Last gear and output shaft of a servo: 0.88 N·m at stall, with 88 N sideways at its upper end. Heights in mm from the lower bearing's underside.

- Lower bearing 6 × 10 × 2.5 at 0; its inner ring stands on a post.
- Upper bearing, same size, at 6.6; its outer ring stands. End play 0.15.
- Driving pinion: 13 teeth, module 0.4, shift +0.45, 11.0 away, toothed from 1.3 to 4.65. Ratio 42:13.
- A wheel 14.8 across turns above it on the same axis.
- Horn: 25-tooth spline, 5.9 across, from 10.2 to 14.2; M3 screw.
- Stops at ±90°: faces 1.2 past the shaft's axis towards the pinion, from 5.2 outwards and 4.75 up.
- Sensor key from below: D shape, 4.74 across, flat 1.7 from the axis and facing away from the pinion, from 3.0 to 5.5.
- Gear hobs go down to module 0.3.
- Greased; 50,000 a year.

The spline has 25 teeth on 5.9 mm, about module 0.22, which no available hob cuts. Moulding the gear in metal powder forms it, and the 42 teeth, stop lug and D socket come in the same shot.

The mesh carries 0.88 N·m / 8.4 mm = 105 N. On a 3 mm face that is about 1,400 MPa of contact pressure, so the material is 16MnCr5 with case-hardened teeth. Their roots are rounded to 0.17 mm.

The lower bearing sits inside a skirt of 11.8 mm under the wheel, which keeps the two bearings well apart. Its seat and the 6 mm journal are ground to push fits. A shoulder at 6.45 gives the end play. The hub is 6.8 mm, which clears the wheel beside it by 0.2 mm.

The lug is 2.4 mm wide, twice the stops' offset, so it lands at 90°. It sits opposite the pinion at mid travel. The M3 thread is tapped 6 mm deep.

The model, in CadQuery:

```python
"""Output gear. Moulded in one piece with spline, stop lug and key socket; z = 0 under its skirt."""

import math
import cadquery as cq

HEIGHT = 25.4
Z_HIGH_SEAM = 13.8
ROOT_R = 0.3  # on the stop lug's four upright edges
LEAD_IN = 0.3
STAGE_4 = (0.4, 13, 42, 0.45)  # gear 3 to the output
SLOW_BACKLASH = 0.02
TOOTH_ROOT_R = 0.17  # of the moulded output wheel; on the other gears the hob's tips round the roots
FACE_1 = 0.8
FACE_2 = 1.0
FACE_4 = 3.0
END_PLAY, WHEEL_GAP = 0.15, 0.35
BUSH_FLANGE = 0.2
Z_WHEEL_1 = Z_HIGH_SEAM + BUSH_FLANGE
Z_WHEEL_2 = Z_WHEEL_1 + FACE_1 + WHEEL_GAP
Z_PINION_3 = Z_WHEEL_2 + FACE_2 + WHEEL_GAP
Z_WHEEL_4 = Z_PINION_3
SPLINE_TEETH, SPLINE_D, SPLINE_ROOT_D, SPLINE_PROUD = 25, 5.9, 5.3, 4.0  # the 25T servo horn standard
SPLINE_LENGTH, SPLINE_CHAMFER = 4.6, 0.3
HORN_THREAD, HORN_THREAD_DEPTH, HORN_DRILL, HORN_COUNTERSINK = 3, 6, 2.5, 3.5  # M3 horn screw
Z_SPLINE_TOP = HEIGHT + SPLINE_PROUD
BEARING_BORE, BEARING_D, BEARING_WIDTH = 6, 10, 2.5  # both are open MR106
Z_UPPER_BEARING, Z_LOWER_BEARING = 21.8, 15.2
JOURNAL_D, SEAT_D = BEARING_BORE - 0.005, BEARING_D + 0.005  # push fits, g5 and H6: cover and gear lift off without force on the balls
RING_RELIEF, RING_STEP = 0.2, 0.6  # a shoulder touches one ring only
HUB_D, SKIRT_D = 6.8, 11.8
LUG_SIZE, LUG_RADIUS = (2.2, 2.4, 1.7), 6.4  # end stop on the wheel
SOCKET_D, SOCKET_FLAT, SOCKET_DEPTH = 4.8, 1.7, 3.1  # the one flat faces the stop lug
Z_SOCKET = Z_LOWER_BEARING + BEARING_WIDTH + RING_RELIEF


def wheel(stage):
    """Module, teeth, shift and backlash of a stage's wheel."""
    return stage[0], stage[2], -stage[3], SLOW_BACKLASH


def tip_d(gear):
    module, teeth, shift, _ = gear
    return module * (teeth + 2 + 2 * shift)


def polar(radius, angle):
    return radius * math.cos(angle), radius * math.sin(angle)


def gear_outline(gear, root_r, z):
    """Involute teeth of 20 degrees, the first one on +x; root_r rounds the roots under the base circle."""
    module, teeth, shift, backlash = gear
    pressure, pitch = math.radians(20), 2 * math.pi / teeth
    base = module * teeth / 2 * math.cos(pressure)
    tip = tip_d(gear) / 2
    root = tip - 2.25 * module
    thickness = module * (math.pi / 2 + 2 * shift * math.tan(pressure)) - backlash

    def half_angle(radius):
        roll = math.acos(min(1, base / radius))
        return thickness / (module * teeth) + math.tan(pressure) - pressure - math.tan(roll) + roll

    middle = 0.55 * base + 0.45 * tip
    heel = math.sqrt(root**2 + 2 * root * root_r)
    a_foot, a_middle, a_tip = (half_angle(r) for r in (base, middle, tip))
    gap = a_foot + math.asin(root_r / (root + root_r))
    outline = cq.Workplane("XY", origin=(0, 0, z)).moveTo(*polar(heel, -a_foot))
    for k in range(teeth):
        a = k * pitch
        outline = (
            outline.lineTo(*polar(base, a - a_foot))
            .threePointArc(polar(middle, a - a_middle), polar(tip, a - a_tip))
            .threePointArc(polar(tip, a), polar(tip, a + a_tip))
            .threePointArc(polar(middle, a + a_middle), polar(base, a + a_foot))
            .lineTo(*polar(heel, a + a_foot))
            .tangentArcPoint(polar(root, a + gap), relative=False)
            .threePointArc(polar(root, a + pitch / 2), polar(root, a + pitch - gap))
            .tangentArcPoint(polar(heel, a + pitch - a_foot), relative=False)
        )
    return outline.close()


def d_section(diameter, flat, z):
    """A round with one flat, which lies at x = -flat."""
    half_chord = math.sqrt((diameter / 2) ** 2 - flat**2)
    return (
        cq.Workplane("XY", origin=(0, 0, z))
        .moveTo(-flat, -half_chord)
        .threePointArc((diameter / 2, 0), (-flat, half_chord))
        .close()
    )


z_wheel, z_socket, z_journal, z_top = (z - Z_LOWER_BEARING for z in (Z_WHEEL_4, Z_SOCKET, Z_UPPER_BEARING - END_PLAY, Z_SPLINE_TOP))
z_spline = z_top - SPLINE_LENGTH
pitch = 2 * math.pi / SPLINE_TEETH
tooth = ((SPLINE_ROOT_D, -0.42), (SPLINE_D, -0.12), (SPLINE_D, 0.12), (SPLINE_ROOT_D, 0.42))  # diameter, share of a pitch
crest = SPLINE_ROOT_D / 2 - SPLINE_CHAMFER / 2
spline = (
    cq.Workplane("XY", origin=(0, 0, z_spline))
    .polyline([polar(d / 2, (k + share) * pitch) for k in range(SPLINE_TEETH) for d, share in tooth])
    .close()
    .extrude(SPLINE_LENGTH, taper=0.5)
    .intersect(
        cq.Workplane(obj=cq.Solid.makeCone(crest + SPLINE_LENGTH, crest, SPLINE_LENGTH, pnt=cq.Vector(0, 0, z_spline)))
    )
)

# skirt, hub and journal
shaft = (
    cq.Workplane("XZ")
    .polyline(
        [
            (0, 0),
            (SKIRT_D / 2, 0),
            (SKIRT_D / 2, z_wheel),
            (HUB_D / 2, z_wheel),
            (HUB_D / 2, z_journal),
            (JOURNAL_D / 2, z_journal),
            (JOURNAL_D / 2, z_spline - LEAD_IN),
            (JOURNAL_D / 2 - (JOURNAL_D - SPLINE_D) / 3, z_spline),
            (0, z_spline),
        ]
    )
    .close()
    .revolve(360, (0, 0), (0, 1))
)

lug = (
    cq.Workplane("XY", origin=(-LUG_RADIUS, 0, z_wheel + FACE_4))
    .rect(*LUG_SIZE[:2])
    .extrude(LUG_SIZE[2])
    .edges("|Z")
    .fillet(ROOT_R)
)

# bearing seat with its lead-in and ring relief
seat = (
    cq.Workplane("XZ")
    .polyline(
        [
            (0, 0),
            (SEAT_D / 2 + LEAD_IN, 0),
            (SEAT_D / 2, LEAD_IN),
            (SEAT_D / 2, BEARING_WIDTH),
            (BEARING_D / 2 - RING_STEP, BEARING_WIDTH),
            (BEARING_D / 2 - RING_STEP, z_socket),
            (0, z_socket),
        ]
    )
    .close()
    .revolve(360, (0, 0), (0, 1))
)

gear = (
    gear_outline(wheel(STAGE_4), TOOTH_ROOT_R, z_wheel)
    .extrude(FACE_4)
    .union(shaft)
    .union(spline)
    .union(lug)
    .cut(seat)
    .cut(d_section(SOCKET_D, SOCKET_FLAT, z_socket).extrude(SOCKET_DEPTH))
    .cut(d_section(SOCKET_D + 2 * LEAD_IN, SOCKET_FLAT + LEAD_IN, z_socket).extrude(LEAD_IN, taper=45))
)
gear = (
    gear.faces(">Z")
    .workplane(origin=(0, 0, z_top))
    .cskHole(HORN_THREAD, HORN_COUNTERSINK, 90, HORN_THREAD_DEPTH)
    .faces(">Z")
    .workplane(origin=(0, 0, z_top))
    .hole(HORN_DRILL, z_top)
)

result = gear
```
